- Seals a removable plastic cover on a robot's shoulder casting against dust and splashes (IP54).
- Datum: the casting's flat rim, a teardrop about 168 × 115 mm. Its ledge is 7 mm wide, with a Ø10 lug at each screw.
- The cover's wall is 2.5 mm thick and stands 0.8 mm off the ledge.
- Four M3 screws enter the lugs 9.5 mm inside the rim. Round each one the cover has a Ø10 boss, whose Ø7 foot rests on the casting; the rest of the boss stands 0.8 mm off the lug.
- Water that creeps down a screw must not get inside.
- It should stay in place when the cover is taken off.
- Indoor temperatures; 200 needed each year.

The gap is 0.8 mm, so a 1 mm sheet is squeezed by a fifth, enough to seal without bending the plastic cover. EPDM stands water and ageing. At 200 a year the outline is laser cut from sheet, with no tool to pay for, and stuck to the casting.

The band is 4 mm wide and starts 0.6 mm inside the rim, so it doesn't bulge out, and shows only at the teardrop's tip. It reaches past the inner side of the cover's wall, except at that tip. There the wall slants and stands from 1.1 to 5.4 mm inside the rim, so 0.5 mm of the band shows and 3.5 mm is squeezed.

The screws lie inside the band, and a plain ring would leave their holes on the dry side. At each one the band therefore grows an eye 11 mm wide, which closes round the foot. Its Ø7.2 hole clears the Ø7 foot and leaves 1.9 mm of rubber on the inner side, of which 1.4 mm is squeezed between the Ø10 boss and its lug.

CAD program (build123d, mm):

```python
"""Shoulder gasket. A band under the cap's rim, with an eye under each boss so that no screw hole leads past it."""

import math
from dataclasses import dataclass
from functools import cache
from build123d import *

SHOULDER_ROWS = (
    (-7, 58, -7, -58, 58, 0), (-19, 58, -12, -58, 58, 0), (-45, 58, -16, -58, 58, 0), (-79, 61, -19, -58, 58, 0),
    (-115, 46, -21, -60, 58, 0), (-128, 10, -21, -65, 57, 0), (-115, -41, -17, -68, 57, 0), (-95, -86, -3, -69, 55, 8),
    (-77, -119, 34, -74, 56, 16), (-65, -139, 61, -110, 63, 6), (-64, -149, 64, -143, 64, 0), (-64, -157, 64, -157, 64, 0))
CAP_SCREW_IN = 9.5
CAP_FOOT = 7
GASKET_THICK, GASKET_EDGE, GASKET_WIDTH, GASKET_EYE = 1, 0.6, 4, 11  # Shore A 40, squeezed by a fifth


@dataclass(frozen=True)
class Cap:
    """The plane that parts a cap from its link, with x toward the cap's tip, and the stations of its two pairs of screws."""
    at: tuple
    facing: float
    tip: int
    stations: tuple

    @property
    def plane(self):
        out = Vector(polar(1, self.facing)[0], 0, polar(1, self.facing)[1])
        along = Vector(-out.Z, 0, out.X)
        return Plane((self.at[0], 0, self.at[1]), along if along.Z * self.tip > 0 else -along, out)


@dataclass(frozen=True)
class Link:
    rows: tuple
    wall: float
    caps: tuple


SHOULDER_LINK = Link(SHOULDER_ROWS, 4.5, (Cap((-69, 0), 173, -1, (-28, 62)),))


def polar(r, angle):
    return r * math.cos(math.radians(angle)), r * math.sin(math.radians(angle))


def fair(rows, k):
    """The row at place k along the cubic B-spline that the rows span."""
    i = min(int(k), len(rows) - 2)
    t = k - i
    rows = [[2 * a - b for a, b in zip(rows[0], rows[1])], *rows, [2 * a - b for a, b in zip(rows[-1], rows[-2])]]
    weights = ((1 - t) ** 3, 3 * t**3 - 6 * t * t + 4, -3 * t**3 + 3 * t * t + 3 * t + 1, t**3)
    return [sum(w * v for w, v in zip(weights, column)) / 6 for column in zip(*rows[i:i + 4])]


def pipe_section(rows, k, wall):
    """Half of the section at place k, a wall's thickness inside the skin."""
    row, behind, ahead = (fair(rows, min(max(k + step, 0), len(rows) - 1)) for step in (0, -0.05, 0.05))
    ends = [Vector(row[i], 0, row[i + 1]) for i in (0, 2)]
    inward = [Vector(ahead[i + 1] - behind[i + 1], 0, behind[i] - ahead[i]).normalized() for i in (0, 2)]
    hand = math.copysign(1, inward[0].dot(ends[1] - ends[0]))
    first, second = ends[0] + inward[0] * wall * hand, ends[1] - inward[1] * wall * hand
    half, full = row[4] - wall, row[5] / 100
    points = [(first + second) / 2 + (first - second) / 2 * c + Vector(0, half * s * (1 + full * c), 0) for c, s in (polar(1, 18 * j) for j in range(11))]
    ways = [Vector(0, half * way * (1 + full * way) * math.pi / 10, 0) for way in (1, -1)]
    return Wire([Edge.make_spline(points, ways, parameters=list(range(11)), scale=False)])


@cache
def skin(rows, wall=0.0):
    """A link's outer body with its caps, or with a wall the room inside it: half is lofted, and mirrored."""
    sections = [pipe_section(rows, k / 3, wall) for k in range(3 * len(rows) - 2)]
    side = Shell.make_loft(sections).face()
    ends = [Face(Wire([end.edge(), end.edge().mirror(Plane.XZ)])) for end in (sections[0], sections[-1])]
    return Solid(Shell([side, side.mirror(Plane.XZ), *ends])).fix()


def slab(plane, z0, z1, across=260):
    return plane * Solid.make_box(across, across, z1 - z0, Plane((-across / 2, -across / 2, z0)))


def crown(link, cap, wall, above):
    """What of a skin stands above a cap's plane, set down on that plane."""
    return cap.plane.to_local_coords(skin(link.rows, wall)) & slab(Plane.XY, above, 90)


@cache
def rim(link, cap):
    """Points round the line where the cap's plane meets the skin, in that plane, each with its inward normal."""
    edge = crown(link, cap, 0, 0).faces().filter_by(GeomType.PLANE)[0].edges().sort_by(Axis.Y)[-1]
    half = [(edge @ (k / 20), edge % (k / 20)) for k in range(21)]
    half = [(Vector(p.X, p.Y), Vector(t.Y, -t.X) * math.copysign(1, half[-1][0].X - half[0][0].X)) for p, t in half]
    return half + [(Vector(p.X, -p.Y), Vector(n.X, -n.Y)) for p, n in half[-2:0:-1]]


def inside_rim(link, cap, inset):
    return Face(Wire([Edge.make_spline([p + n * inset for p, n in rim(link, cap)], periodic=True)]))


def cap_screws(link, cap):
    line = [p + n * CAP_SCREW_IN for p, n in rim(link, cap)[:21]]
    half = [(x, round(a.Y + (b.Y - a.Y) * (x - a.X) / (b.X - a.X), 1)) for x in cap.stations for a, b in zip(line, line[1:]) if (a.X - x) * (b.X - x) <= 0]
    return [(x, y * side) for x, y in half for side in (1, -1)]


link = SHOULDER_LINK
index = 0

cap = link.caps[index]
screws = cap_screws(link, cap)
with BuildSketch() as window:
    add(inside_rim(link, cap, GASKET_EDGE + GASKET_WIDTH))
    with Locations([(x, y + math.copysign(GASKET_EYE / 2, y)) for x, y in screws]):
        SlotCenterToCenter(GASKET_EYE, GASKET_EYE, rotation=90, mode=Mode.SUBTRACT)
with BuildPart() as gasket:
    with BuildSketch():
        add(inside_rim(link, cap, GASKET_EDGE))
        add(window.sketch, mode=Mode.SUBTRACT)
        with Locations(screws):
            Circle(CAP_FOOT / 2 + 0.1, mode=Mode.SUBTRACT)
    extrude(amount=GASKET_THICK)

result = gasket.part
```
